In a linear slide, the drive screw's fixed end needs a support that holds two bearings, 28 mm outside and 16 mm wide together, and takes 1,070 N of thrust either way. With the screw's axis as datum, the body's seat is 18.5 mm below and offers M4 screws from beneath on 13 mm along by 42 mm across, with two 3 mm dowels midway, 42 mm apart; a trough limits the width to 49.6 mm, guide blocks 40 mm apart pass from 7.5 mm up, and the carriage passes 15.5 mm up, but for a channel in it, 38 mm wide and centred on the axis, whose roof is 19.5 mm up. A retaining plate on the motor side has M3 screws on a 24 mm square and a nose that needs 1 mm of the bore; on the other side two bumpers, 11 × 16 mm, on M3 screws at ±18.5 across and 3 mm down, bring 5,000 N in a crash, against 2,300 N from the screw. Build 1,500 a year.

The screw must run parallel to its guides, so the height of the bore over the seat matters most. The block is milled from 6061-T6 bar, and the bore is cut last, from the finished underside and its dowel hole.

The 28 mm bore is 17 mm deep: 16 for the bearings and 1 for the retainer's nose. A 4 mm shoulder with a 24 mm window backs the outer rings, which makes 21 mm in all.

The foot is 49 mm wide and rises to 5 mm above the axis, so it stands behind the bumpers' full height. Above that the block is 36 mm wide, 2 mm clear of the guide blocks and 1 mm clear of the channel's walls each side, and ends 1.5 mm under the channel's roof.

In a crash on its own bumpers the block is tipped by 5,000 × 15.5 − 2,300 × 18.5 = 35,000 N mm, and in one at the far end by 2,300 × 18.5 = 43,000 N mm, which pulls about 1.2 kN on each rear screw, well below the 3.7 kN that an M4 gives at 3 N m.

The part in build123d (millimetres):

```python
"""Bearing block. Origin on the axis, in the face toward the motor"""

import math
from build123d import *

PITCH = {2.5: 0.45, 3: 0.5, 4: 0.7, 5: 0.8, 6: 1.0}  # ISO metric coarse
DRILL_POINT = 140
RUN_OUT = 3  # pitches drilled past a blind thread
REAM_RUN_OUT = 0.6  # drilled past a blind reamed hole
LEAD_IN = 0.5  # chamfer at the mouth of a seat
DOWEL_D, DOWEL_L = 3, 8  # ISO 2338 m6, shut in between two blind holes and tight in the first, of H7
DOWEL_HOLE = DOWEL_L / 2 + 0.2
DOWEL_PLAY, SLOT_PLAY, SLOT_SLACK = 0.02, 0.04, 1  # the mating piece slips on by hand, with a hole and a slot
DOWEL_LEAD_IN = 0.4
AXIS_Z = 26
BLOCK_SEAT_Z = 7.5
FIXED_BEARING = (12, 28, 8)
BLOCK_W, BLOCK_L, BLOCK_ABOVE, BLOCK_SHOULDER, BLOCK_WINDOW_D = 36, 21, 18, 4, 24
FOOT_W, FOOT_T, FOOT_SCREW_SPAN = 49, 23.5, (13, 42)  # the foot is tall enough to back the bumpers
FOOT_THREAD = 8
RETAINER_SCREW_SPAN = 24
RETAINER_THREAD = 6.5
BUMPER_THREAD = 6
BUMPER_Y, BLOCK_BUMPER_DROP = 18.5, 3  # the pair on the block lies below the axis, clear of the guide blocks


def both_sides(*points):
    """Points (y, z) of a section with their mirror images."""
    return [(side * y, z) for y, z in points for side in (-1, 1)]


def grid(xs, span):
    """Two rows of points (x, y), span apart."""
    return [(x, side * span / 2) for side in (-1, 1) for x in xs]


def row(middle, pitch, count):
    return [middle + (k - (count - 1) / 2) * pitch for k in range(count)]


def square(span):
    return grid(row(0, span, 2), span)


BLOCK_BUMPERS = both_sides((BUMPER_Y, -BLOCK_BUMPER_DROP))
FOOT_SCREWS = grid(row(BLOCK_L / 2, FOOT_SCREW_SPAN[0], 2), FOOT_SCREW_SPAN[1])
FOOT_DOWELS = grid([BLOCK_L / 2], FOOT_SCREW_SPAN[1])
RETAINER_SCREWS = square(RETAINER_SCREW_SPAN)
UP, DOWN, TO_MOTOR, TO_END = Rot(0, 0, 0), Rot(180, 0, 0), Rot(0, -90, 0), Rot(0, 90, 0)
BELOW = (Align.CENTER, Align.CENTER, Align.MAX)


def level(points, z, way=UP, x0=0):
    """Places at points (x, y) on a level face."""
    return [Pos(x0 + x, y, z) * way for x, y in points]


def across(points, x, way, z0=0):
    """Places at points (y, z) on a face across the travel."""
    return [Pos(x, y, z0 + z) * way for y, z in points]


def bore(places, d, depth, lead_in=0):
    with Locations(*places):
        Cylinder(d / 2, depth, align=BELOW, mode=Mode.SUBTRACT)
        if lead_in:
            Cone(d / 2, d / 2 + lead_in, lead_in, align=BELOW, mode=Mode.SUBTRACT)


def point_length(d):
    return d / 2 / math.tan(math.radians(DRILL_POINT / 2))


def drilled(places, d, depth, lead_in=0):
    bore(places, d, depth, lead_in)
    with Locations(*[place * Pos(0, 0, -depth) for place in places]):
        Cone(0, d / 2, point_length(d), align=BELOW, mode=Mode.SUBTRACT)


def tapped(places, size, thread, run_out=None):
    drilled(places, size - PITCH[size], thread + (run_out or RUN_OUT * PITCH[size]))
    bore(places, size, thread)


def reamed(places, d, depth):
    drilled(places, d, depth + REAM_RUN_OUT, DOWEL_LEAD_IN)


def dowel_slot(place, d, depth, play=SLOT_PLAY):
    """Along the place's Y, with its lead-in."""
    with BuildSketch() as outline:
        SlotOverall(d + SLOT_SLACK, d + play, rotation=90)
    with BuildSketch() as mouth:
        SlotOverall(d + SLOT_SLACK + 2 * DOWEL_LEAD_IN, d + play + 2 * DOWEL_LEAD_IN, rotation=90)
    extrude(place * outline.sketch, -depth, mode=Mode.SUBTRACT)
    extrude(place * Rot(180, 0, 0) * mouth.sketch, DOWEL_LEAD_IN, taper=45, mode=Mode.SUBTRACT)


def dowel_seats(hole, slot):
    """A reamed hole that locates a piece, and a slot in line with it that clocks it."""
    reamed([hole], DOWEL_D + DOWEL_PLAY, DOWEL_HOLE)
    dowel_slot(slot, DOWEL_D, DOWEL_HOLE)


def mirrored(half):
    """The closed outline of a section from its right half, which runs upward."""
    return half + [(-y, z) for y, z in reversed(half)]


under = BLOCK_SEAT_Z - AXIS_Z
with BuildPart() as block:
    with BuildSketch(Plane.YZ):
        Polygon(*mirrored([(FOOT_W / 2, under), (FOOT_W / 2, under + FOOT_T), (BLOCK_W / 2, under + FOOT_T), (BLOCK_W / 2, BLOCK_ABOVE)]), align=None)
    extrude(amount=BLOCK_L)
    face = across([(0, 0)], 0, TO_MOTOR)
    bore(face, FIXED_BEARING[1], BLOCK_L - BLOCK_SHOULDER, LEAD_IN)
    bore(face, BLOCK_WINDOW_D, BLOCK_L)
    tapped(across(RETAINER_SCREWS, 0, TO_MOTOR), 3, RETAINER_THREAD)
    tapped(across(BLOCK_BUMPERS, BLOCK_L, TO_END), 3, BUMPER_THREAD)
    tapped(level(FOOT_SCREWS, under, DOWN), 4, FOOT_THREAD)
    dowel_seats(*level(FOOT_DOWELS, under, DOWN))

result = block.part
```
